Needed 400 times a year, this is the hinge of a small screw-guiding tube inside an aluminium body, and it can be reached from one side only. From a flat on that side, which a bevel cuts off 1.7 mm from the hole's axis, the hole is tapped M2.5 for 4.2 mm, crosses a 9.2 mm pocket that holds the tube's 8.6 mm wide lug with its 2.1 mm bore, and ends as a reamed 2 mm blind hole 17.3 mm below the flat. The tube swings about 11° once a second and loads the hinge with about 6 N; at assembly a spring holds the lug up to 0.5 mm out of line.

One turned piece serves as both pin and fastener, since only one side is open. It is 42CrMo4, turned from heat-treated bar and nickel plated.

The M2.5 thread sits directly under the head, and a smooth 1.97 mm pin runs on through the lug into the blind hole. The length is 16.6 mm, so the point stays 0.7 mm off the floor and the head seats on the flat. With both ends held, 6 N in the middle of 9.2 mm gives 6 × 9.2 / 4 = 14 N mm, or 18 MPa in the pin.

The point is coned by 0.5 mm in radius, enough to draw the lug into line as the screw goes in. Under the head a 1.9 mm relief lets the thread run out. Tightening to 0.3 N m pulls about 600 N, or 210 MPa there.

The 4.5 mm head overhangs the flat by about 0.5 mm at the bevel and has a broached socket for a 2 mm key.

The part in build123d (millimetres):

```python
"""Hinge screw."""

from math import radians, tan
from build123d import *

LEAD_IN = 0.3
BODY_T = 20
POCKET_W = 9.2
PIN_D = 2
PIN_PLAY = 0.03
PIN_L = 16.6
PIN_POINT = 0.5
PIN_THREAD = 2.5
PIN_RELIEF_D = 1.9
PIN_RELIEF_L = 0.9
PIN_FLAT_DEPTH = 1.2
CAP_D, CAP_H = 4.5, 2.5                                 # head to ISO 4762 M2.5; the knurl is cut but drawn plain
KEY_AF, KEY_DEPTH, KEY_PLAY, DRILL_POINT = 2, 1.2, 0.04, 140     # for an ISO 2936 key
PIN_FLAT_Y = BODY_T / 2 - PIN_FLAT_DEPTH
PIN_THREAD_L = PIN_FLAT_Y - POCKET_W / 2


def cap_outside():
    """Radius and height of a socket head, its bearing face at 0."""
    return [(CAP_D / 2, 0), (CAP_D / 2, CAP_H - LEAD_IN), (CAP_D / 2 - LEAD_IN, CAP_H)]


def hinge_shank():
    """Radius and height from the pin's point, over the thread and its relief, up to the head."""
    pin, thread, relief = (PIN_D - PIN_PLAY) / 2, PIN_THREAD / 2, PIN_RELIEF_D / 2
    return [(pin - PIN_POINT, -PIN_L), (pin, 2 * PIN_POINT - PIN_L), (pin, pin - thread - PIN_THREAD_L), (thread, -PIN_THREAD_L),
            (thread, -PIN_RELIEF_L), (relief, -PIN_RELIEF_L), (relief, 0)]


shank = hinge_shank()

floor = CAP_H - KEY_DEPTH - LEAD_IN
with BuildPart() as screw:
    with BuildSketch(Plane.XZ):
        Polygon((0, shank[0][1]), *shank, *cap_outside(), (KEY_AF / 2, CAP_H), (KEY_AF / 2, floor),
                (0, floor - KEY_AF / 2 / tan(radians(DRILL_POINT / 2))), align=None)
    revolve(axis=Axis.Z)
    with BuildSketch(Plane.XY.offset(CAP_H)):
        RegularPolygon((KEY_AF + KEY_PLAY) / 2, 6, major_radius=False)
    extrude(amount=-KEY_DEPTH, mode=Mode.SUBTRACT)

result = screw.part
```
